We need the base of the fixed cradle that a draw-out breaker slides into. Measure from the midpoint between the two front bolts. M10 bolts at x ±190, y 0 and 300 hold it on two cross rails. The cradle's sides stand on it with feet from x 172 to 208 each side, y −20 to 313, and are welded down. A 28 mm wide, 10 mm high lock strip is welded on top at x −114.4, y −3.5 to 69.5, and a 6 mm thick cam at x −35 over the front 30 mm. A 6 mm thick bar is welded across at y 307 to 313. An 8 mm pin stands upright at x 25, y 11.7 and works a position pointer. If someone cranks against the lock, the strip pushes fore and aft with 2.5 kN. Dry indoor switch room, 300 a year.

Everything that meets this part stands on it or lies flat under it, so it stays a flat plate: 416 x 333 x 3 mm, S235, laser cut. Its outline follows the outer edges of the sides' feet, so each foot can be welded along its rim. The lock's 2.5 kN, carried only by the plate under the strip, pulls it with 2,500 / (28 × 3) = 30 MPa. It also acts halfway up the strip, 6.5 mm above the plate's middle, and so tips the strip: 2,500 × 6.5 / 73 = 223 N up at one end and down at the other. Carried to the nearer side's foot alone, 58 mm away, over a 74 mm width of plate, that adds 223 × 58 / (74 × 3² / 6) = 117 MPa of bending. Together they make 147 MPa against a yield of 235 MPa, so 3 mm is enough and mild steel welds easily.

The four bolt holes are 11 mm for M10, which lets the cradle be lined up on its rails. The pin's hole is different: the pointer reads from it, so it may not be loose. It is cut small and reamed to 7.98 mm, and an 8 mm pin is pressed in.

The part in CadQuery (millimetres):

```python
"""Cradle floor, its underside on z = 0. The midpoint between the front bolts lies at y = 60 here."""

import cadquery as cq

BAY_Y = 40
CRADLE_BOLT_X, CRADLE_RAIL_Y = 190, (100, 400)
CRADLE_T = 3
CRADLE_Y = (40, 380)
CRADLE_FOOT = 208
POINTER_POST = (25, 71.7)

CRADLE_BOLTS = [(s * CRADLE_BOLT_X, y - BAY_Y) for s in (-1, 1) for y in CRADLE_RAIL_Y]
FOOT_END = CRADLE_Y[1] - 2 * CRADLE_T - 1

floor = (
    cq.Workplane("XY", origin=(0, CRADLE_Y[0], 0))
    .box(2 * CRADLE_FOOT, FOOT_END - CRADLE_Y[0], CRADLE_T, centered=(True, False, False))
    .faces(">Z")
    .workplane(origin=(0, 0, 0))
    .pushPoints(CRADLE_BOLTS)
    .hole(11)
    .pushPoints([POINTER_POST])
    .hole(7.98)
)

result = floor
```
